Each clamped row of battery cells needs a plate at both ends that ties clamp rods, rails and a second row together. A separate stiff plate on its inner face takes the bending. The datum is mid-width on the inner face, at rail level; "out" is away from the cells.

- M5 rods at x = ±93.5, 30 and 188 mm up.
- M6 rail studs at x = ±74, 21 out. The plate must slide 6 mm outward on them.
- M6 bolts into the upper row's rails at x = ±88.5, 15 out.
- The upper row stands 231 mm up, on M6 bolts at x = ±88.5, 15 out. Rows may differ by 1.5 mm in length.
- The 53 kg row is hoisted by four points, two on each plate.
- M5 strut studs at x = ±55, 187.4 up, 190 N each.
- Cables cross within 50 mm of the middle, below 7 and above 200 mm.
- Rail uprights at x = ±102; cover wall 40 out.
- 800 a year, indoors.

With the clamp's bending taken elsewhere, this plate has to locate things, and to carry a row's weight and the strut forces. One blank of 3 mm S355, cut by laser, gives the web, two feet and two tabs with two bend lines. The bend radius equals the thickness, so I order the cold-forming grade S355MC. Zinc plating follows.

Hoisting puts 53 x 9.81 / 4 = 130 N on each tab. At 12 mm from the web, on a width of 47.5 mm, that is about 22 MPa.

The feet have slots 13 mm long, which give the 6 mm of outward travel. The bolts to the rails pass through round holes, so they travel with the plate. The tabs have 7.5 mm holes for the upper row's bolts, which take up the difference in length, and 6.6 mm holes further in for lifting.

Notches 104 mm wide at top and bottom pass the cables. The same plate serves all four places, so every one has the strut holes.

The part in CadQuery (millimetres):

```python
"""End plate. Joins rods, rails and tiers; at the rear its feet slide on the rail studs while the rods are tightened."""

import cadquery as cq

SIDES = (-1, 1)
THIN_NUT = {6: (10, 3)}  # across flats, height
WASHER = {6: (6.4, 12, 1.6), 8: (8.4, 16, 1.6)}
CLEAR = {3: 3.4, 4: 4.5, 5: 5.5, 6: 6.6, 8: 9, 10: 11}
RAIL_T = 2
PLATE_T, PLATE_BEND_R = 3, 3
PLATE_W, PLATE_H = 199, 231
NOTCH_W, NOTCH_Z, NOTCH_R = 104, 198, 8
TAB_REACH, TAB_R, TAB_HOLE_Y = 25, 8, 15
FOOT_REACH = 28
FOOT_R = 2
FOOT_SLOT_L = 13
FOOT_SLOT_Y = 18.5
FOOT_NOTCH_Z, FOOT_NOTCH_R = 9, 3  # the cables rise between the two feet
STUD_X, TIER_BOLT_X, TIER_HOLE_D = 74, 88.5, 7.5
PLATE_PILOT_D, PLATE_PILOTS = 3.2, [(s * 62, z) for s in SIDES for z in (26, 170)]
ROD_D = 5
ROD_X = 93.5
ROD_Z, SPARE_ROD_Z = (32, 190), 106
ROD_HOLES = [(s * ROD_X, z - RAIL_T) for s in SIDES for z in (*ROD_Z, SPARE_ROD_Z)]
TAB_Z = RAIL_T + PLATE_H
TIER_PITCH = TAB_Z + THIN_NUT[6][1] + WASHER[6][2]
STAY_X = 55
STAY_STUD_D = 5
STAY_STUD_Z = 427
STAY_STUD_HOLES = [(s * STAY_X, STAY_STUD_Z - TIER_PITCH - RAIL_T) for s in SIDES]

section = [
    (0, 0),
    (FOOT_REACH, 0),
    (FOOT_REACH, PLATE_T),
    (PLATE_T, PLATE_T),
    (PLATE_T, PLATE_H - PLATE_T),
    (TAB_REACH, PLATE_H - PLATE_T),
    (TAB_REACH, PLATE_H),
    (0, PLATE_H),
]
plate = cq.Workplane("YZ").polyline(section).close().extrude(PLATE_W / 2, both=True)
plate = plate.edges("|X").edges("<Y").fillet(PLATE_BEND_R + PLATE_T)  # outside of the bends
plate = plate.edges("|X").filter(lambda e: abs(e.Center().y - PLATE_T) < 0.01).fillet(PLATE_BEND_R)

# cable notches
foot_notch = (
    cq.Workplane("XZ")
    .rect(NOTCH_W, 2 * FOOT_NOTCH_Z)
    .extrude(-FOOT_REACH)
    .edges("|Y")
    .fillet(FOOT_NOTCH_R)
)
top_notch = (
    cq.Workplane("XZ")
    .center(0, PLATE_H)
    .rect(NOTCH_W, 2 * (PLATE_H - NOTCH_Z))
    .extrude(-FOOT_REACH)
    .edges("|Y")
    .fillet(NOTCH_R)
)
wall_holes = (
    cq.Workplane("XZ")
    .pushPoints(ROD_HOLES)
    .circle(CLEAR[ROD_D] / 2)
    .pushPoints(PLATE_PILOTS)
    .circle(PLATE_PILOT_D / 2)
    .pushPoints(STAY_STUD_HOLES)
    .circle(STAY_STUD_D / 2)
    .extrude(-FOOT_REACH)
)
plate = plate.cut(foot_notch).cut(top_notch).cut(wall_holes)

plate = plate.edges("|Z").filter(lambda e: abs(e.Center().y - TAB_REACH) < 0.1).fillet(TAB_R)
plate = plate.edges("|Z").edges(">Y").fillet(FOOT_R)

# tier bolts outside, lifting holes inside
tab_holes = (
    cq.Workplane("XY", origin=(0, 0, PLATE_H))
    .pushPoints([(s * TIER_BOLT_X, TAB_HOLE_Y) for s in SIDES])
    .circle(TIER_HOLE_D / 2)
    .pushPoints([(s * STUD_X, TAB_HOLE_Y) for s in SIDES])
    .circle(CLEAR[6] / 2)
    .extrude(-PLATE_T)
)
foot_holes = (
    cq.Workplane("XY")
    .pushPoints([(s * STUD_X, FOOT_SLOT_Y) for s in SIDES])
    .slot2D(FOOT_SLOT_L, CLEAR[6], 90)
    .pushPoints([(s * TIER_BOLT_X, TAB_HOLE_Y) for s in SIDES])  # with the play in the tabs, the two tiers may differ by 1.5 in length
    .circle(CLEAR[6] / 2)
    .extrude(PLATE_T)
)
plate = plate.cut(tab_holes).cut(foot_holes)

result = plate
```
